Upper body of a gear pump immersed in mineral oil. It carries both gears' shafts and leads the oil to two valves. Positions in mm from the drive shaft's axis and gear face: x right, y back, z up.

- Gear plate below: M4 screws (±14.5, ±13), 3 mm dowels (3, -20) and (6, 19). Delivery pocket (-7.2, -14), suction pocket (-7.2, 14), each 5 wide.
- Gears: 15.8 across, 3 wide, tip clearance 0.06.
- Drive shaft: 5.97, 1,350 rpm; its lower end runs in a 6 mm bore, 7.5 long, in the end plate below the gears. Idler pin: 6 m6 at (-14.4, 0), 12 deep.
- Column at z 36: spigot 21.95 x 1.7, M4 screws (±16, 0) and (0, ±16).
- Shaft seal 6 x 16 x 7, not made for pressure.
- Relief valve at (-25, -14, 20), check fitting at (25, -14, 20), both M10 x 1. The check valve's 5 mm ball seats at x 8.6.

Pressure is 15 bar, at most 25. 4,000 a year.

The 0.06 mm at the gear tips decides how this body is made: shaft bore, idler hole and dowel holes must be true to each other. I mill it from cast iron, 50 x 50 x 36 mm, cut these holes in one set-up and grind the gear face flat.

The shaft runs in a 6 mm bore, 26.5 mm long. At 25 bar the gear pushes with 2.5 x 15.8 x 3 = 119 N. It sits between this bore and the end plate's, so each takes about half, 60 N, mostly at the end next to the gear. Over only 6 mm of length that is 60 / (6 x 6) = 1.7 MPa, which oiled iron carries without a bush.

Oil rises from the delivery pocket through a 4 mm hole into a 3 mm cross passage. One end leads to the relief valve; the other forms the check ball's seat.

Oil that creeps up the shaft would press on the seal, so a 2.5 mm hole drains its chamber to the suction side. The seal sits in a 16 mm bore, under the column's 22 mm register.

CAD program (CadQuery, mm):

```python
"""Pump body."""

import math
import cadquery as cq

POINT = math.tan(math.radians(31))  # height of a 118 degree drill point for each mm of radius
SNUG = 0.008
TIGHT = 0.016
LEAD_IN = 0.5  # chamfer at the mouth of a seat
SHAFT_D = 6
PUMP_D = 50
BODY_H = 36
MODULE = 0.8
TEETH = 18
CENTRES = MODULE * TEETH
IDLER = (-CENTRES, 0)
PUMP_SCREWS = [(x, y) for x in (-14.5, 14.5) for y in (-13, 13)]
DOWELS = [(3, -20), (6, 19)]
DOWEL_D = 3
DOWEL_IN = 8
IDLER_PIN_IN = 12
GALLERY_Y, GALLERY_H, SEAT_D, PASSAGE_D = -14, 20, 3, 4
DRAIN = (-5, 4)
DRAIN_D = 2.5
SEAL_D, SEAL_W, BODY_REGISTER, BODY_REGISTER_H = 16, 7, 22, 2  # 6 x 16 x 7 lip seal
COLUMN_PCD = 32
PORT_D = 10
PORT_PITCH = 1
STUD_L = 8
BALL_D = 5
CHECK_LIFT = 1
BALL_BORE = 6
BALL_Z = math.sqrt(BALL_D**2 - SEAT_D**2) / 2
NOSE_L = 4
NOSE_BORE = 4.2
CHECK_SEAT = -STUD_L - NOSE_L - math.sqrt(BALL_D**2 - NOSE_BORE**2) / 2 - CHECK_LIFT - BALL_Z


def turned(*points):
    """A solid of revolution about z from (radius, height) corners."""
    return cq.Workplane("XZ").polyline(points).close().revolve(360, (0, 0, 0), (0, 1, 0))


def drilled(d, depth):
    """A drilled hole with its point, from z = 0 downward."""
    return turned((0, 0), (d / 2, 0), (d / 2, -depth), (0, -depth - POINT * d / 2))


def reamed(d, depth):
    """A blind reamed hole; its drill is 0.2 smaller and goes 1 deeper."""
    r = round(d - 0.2, 1) / 2
    return turned((0, 0), (d / 2, 0), (d / 2, -depth), (r, -depth), (r, -depth - 1), (0, -depth - 1 - POINT * r))


def tapped(d, pitch, depth, drill_depth):
    r = (d - pitch) / 2
    return turned((0, 0), (d / 2, 0), (d / 2, -depth), (r, -depth), (r, -drill_depth), (0, -drill_depth - POINT * r))


COLUMN_SCREWS = [
    (COLUMN_PCD / 2 * math.cos(math.radians(90 * k)), COLUMN_PCD / 2 * math.sin(math.radians(90 * k)))
    for k in range(4)
]
DELIVERY = (-CENTRES / 2, GALLERY_Y)
PORT_TAP, RELIEF_PORT_L, CHECK_PORT_L = STUD_L + 1.5, STUD_L + 3, STUD_L + NOSE_L + 0.5
SEAL_FLOOR = BODY_REGISTER_H + LEAD_IN + SEAL_W
COLUMN_TAP, PUMP_TAP = (8.5, 10), (10, 11.5)  # depths of thread and drill

half = PUMP_D / 2
seal_seat = turned(
    (0, 0),
    (BODY_REGISTER / 2, 0),
    (BODY_REGISTER / 2, -BODY_REGISTER_H),
    (SEAL_D / 2 + LEAD_IN, -BODY_REGISTER_H),
    (SEAL_D / 2, -BODY_REGISTER_H - LEAD_IN),
    (SEAL_D / 2, -SEAL_FLOOR),
    (0, -SEAL_FLOOR),
)
body = (
    cq.Workplane("XY")
    .box(PUMP_D, PUMP_D, BODY_H, centered=(True, True, False))
    .faces(">Z")
    .workplane(origin=(0, 0, 0))
    .circle(SHAFT_D / 2)
    .moveTo(*DRAIN)  # the seal's chamber drains to the suction side
    .circle(DRAIN_D / 2)
    .cutThruAll()
    .cut(seal_seat.translate((0, 0, BODY_H)))
)
for x, y in COLUMN_SCREWS:
    body = body.cut(tapped(4, 0.7, *COLUMN_TAP).translate((x, y, BODY_H)))

for points, hole in (
    (PUMP_SCREWS, tapped(4, 0.7, *PUMP_TAP)),
    (DOWELS, reamed(DOWEL_D - SNUG, DOWEL_IN + 0.5)),
    ([IDLER], reamed(SHAFT_D - TIGHT, IDLER_PIN_IN + 0.5)),
    ([DELIVERY], drilled(PASSAGE_D, GALLERY_H + 1)),
):
    upward = hole.rotate((0, 0, 0), (1, 0, 0), 180)
    for x, y in points:
        body = body.cut(upward.translate((x, y, 0)))

relief_port = tapped(PORT_D, PORT_PITCH, PORT_TAP, RELIEF_PORT_L).rotate((0, 0, 0), (0, 1, 0), -90)
check_port = tapped(PORT_D, PORT_PITCH, PORT_TAP, CHECK_PORT_L).rotate((0, 0, 0), (0, 1, 0), 90)
gallery = cq.Workplane("YZ", origin=(half, GALLERY_Y, GALLERY_H))
body = (
    body.cut(relief_port.translate((-half, GALLERY_Y, GALLERY_H)))
    .cut(check_port.translate((half, GALLERY_Y, GALLERY_H)))
    .cut(gallery.circle(BALL_BORE / 2).extrude(CHECK_SEAT))
    .cut(gallery.circle(SEAT_D / 2).extrude(-PUMP_D))
)

result = body
```
